We need the fixed bearing on which a sprinkler head turns. It screws into a riser with a G1/2 female thread (ISO 228), tightened by spanner, with at least 8 mm of full thread.

Take its lower end face as z = 0. A hollow acetal journal runs through it, 12.63 mm in diameter at z = 0 and 11.90 mm at z = 34.5. Flat washers, 18 mm outside and 13 mm bore, bear on both end faces, the upper at z = 34.5. A turning dust collar hangs over the top end: its bore is about 18.6 mm and its lip is at z = 31.5.

The lower washer pushes up with about 250 N at the 10 bar proof pressure. A knock can put 100 N sideways on the head 78 mm above the upper face. Water with fine sand is the only lubricant, and the part stands in the sun. Yearly need: 300,000.

The thread, the bearing and two clean washer faces belong in one piece, so I mould it in UV-stabilised acetal. A split cavity forms the thread, six turns with its diameters 0.14 mm under basic size. Cores form the bore and both end faces.

The bore follows the journal's taper with 0.3 mm of play on diameter, so that fine sand doesn't jam it.

A solid hexagon would be about 4.3 mm thick at the flats and would sink. I make it 21.2 mm across flats from three 2.4 mm plates tied by 1.2 mm webs, on a 17 mm neck whose wall is about 2.3 mm. Even if the neck took the whole knock, it would see 100 N × 90 mm / 344 mm³ = 26 MPa, well inside acetal's 65 MPa.

At the top the neck ends in a bead, 18 mm across and 2.5 mm high. It gives the washer a full seat and leaves only about 0.3 mm to the dust collar.

The model, in CadQuery:

```python
"""Bearing sleeve."""

from math import cos, radians, tan
import cadquery as cq

LEAST_DRAFT = 0.6
PLAY = 0.3
EDGE = 0.4  # broken edges and lead-ins
WASHER_D, SEAL_T, WEAR_T = 18, 1, 1.5  # a sliding face seal, pressed shut by the water and by a light spring above the upper washer
HEAD_H = 6.5
FLANGE_T = 1.5
JOURNAL_D = 12.7  # at the flange that carries the lower washers, 3.5 mm below this part; it tapers like the sleeve's bore
PIPE_D, PIPE_CORE, PIPE_PITCH, PIPE_ANGLE = 20.955, 18.631, 1.814, 55  # G1/2 male, ISO 228
PIPE_L, PIPE_TURNS, PIPE_UNDER = 12, 6, 0.14  # its diameters lie in the middle of class B
HEX_AF, HEX_H, HEX_PLATE, HEX_WEB, HEX_R = 21.2, 11, 2.4, 1.2, 1.6
NECK_D, SLEEVE_L = 17, 34.5
BEAD_H = 2.5  # a bead ends the neck inside the sand collar, and leaves only a narrow gap there
STACK_Z = HEAD_H + FLANGE_T
SLEEVE_Z = STACK_Z + 2 * SEAL_T + WEAR_T


def slope(angle):
    return tan(radians(angle))


def turned(*outline):
    """A solid of revolution about z from (radius, z) corners."""
    return cq.Workplane("XZ").polyline(outline).close().revolve(360, (0, 0, 0), (0, 1, 0))


def journal_r(z):
    """The journal's radius at a height above the foot of its spindle, which lies SLEEVE_Z below this part's lower face."""
    return JOURNAL_D / 2 - (z - STACK_Z) * slope(LEAST_DRAFT)


def pipe_groove():
    """One turn of the inlet thread's groove."""
    root, crest, flat = (PIPE_CORE - PIPE_UNDER) / 2, PIPE_D / 2, PIPE_PITCH / 12
    half = flat + (crest - root) * slope(PIPE_ANGLE / 2)
    helix = cq.Wire.makeHelix(PIPE_PITCH, PIPE_PITCH, root)
    return (
        cq.Workplane("XZ")
        .polyline([(root, -flat), (crest, -half), (crest, half), (root, flat)])
        .close()
        .sweep(cq.Workplane(obj=helix), isFrenet=True)
    )


def sleeve_bore():
    """The journal's bearing."""
    bottom, top = (journal_r(SLEEVE_Z + z) + PLAY / 2 for z in (0, SLEEVE_L))
    return turned((0, 0), (bottom + EDGE, 0), (bottom, EDGE), (top, SLEEVE_L), (0, SLEEVE_L))


corner, step = HEX_AF / 2 / cos(radians(30)), (HEX_H - HEX_PLATE) / 2
low, high = PIPE_L + HEX_PLATE / 2, PIPE_L + HEX_H - HEX_PLATE / 2

# three plates, tied by a web at each corner
hexagon = cq.Workplane(origin=(0, 0, (low + high) / 2)).box(2 * corner, HEX_WEB, high - low)
for side in (-1, 1):
    for z in (low + k * step for k in range(3)):
        hexagon = hexagon.union(
            cq.Workplane("XZ", origin=(0, 0, z))
            .rect(2 * corner + 2, HEX_PLATE)
            .extrude(side * corner, taper=LEAST_DRAFT)
        )
    for x in (-corner / 2, corner / 2):
        hexagon = hexagon.union(
            cq.Workplane("XZ", origin=(x, 0, (low + high) / 2))
            .rect(HEX_WEB, high - low)
            .extrude(side * corner, taper=LEAST_DRAFT)
        )
hexagon = hexagon.intersect(
    cq.Workplane().polygon(6, 2 * corner).extrude(SLEEVE_L).edges("|Z").fillet(HEX_R)
)

groove, crest, neck, end = pipe_groove(), (PIPE_D - PIPE_UNDER) / 2, NECK_D / 2, WASHER_D / 2
sleeve = turned(
    (0, 0), (end, 0), (crest, crest - end), (crest, low), (neck, low), (neck, SLEEVE_L - BEAD_H),
    (end, SLEEVE_L - BEAD_H + EDGE), (end, SLEEVE_L), (0, SLEEVE_L),
)
for turn in range(PIPE_TURNS):
    sleeve = sleeve.cut(groove.translate((0, 0, turn * PIPE_PITCH)))

result = sleeve.union(hexagon).cut(sleeve_bore())
```
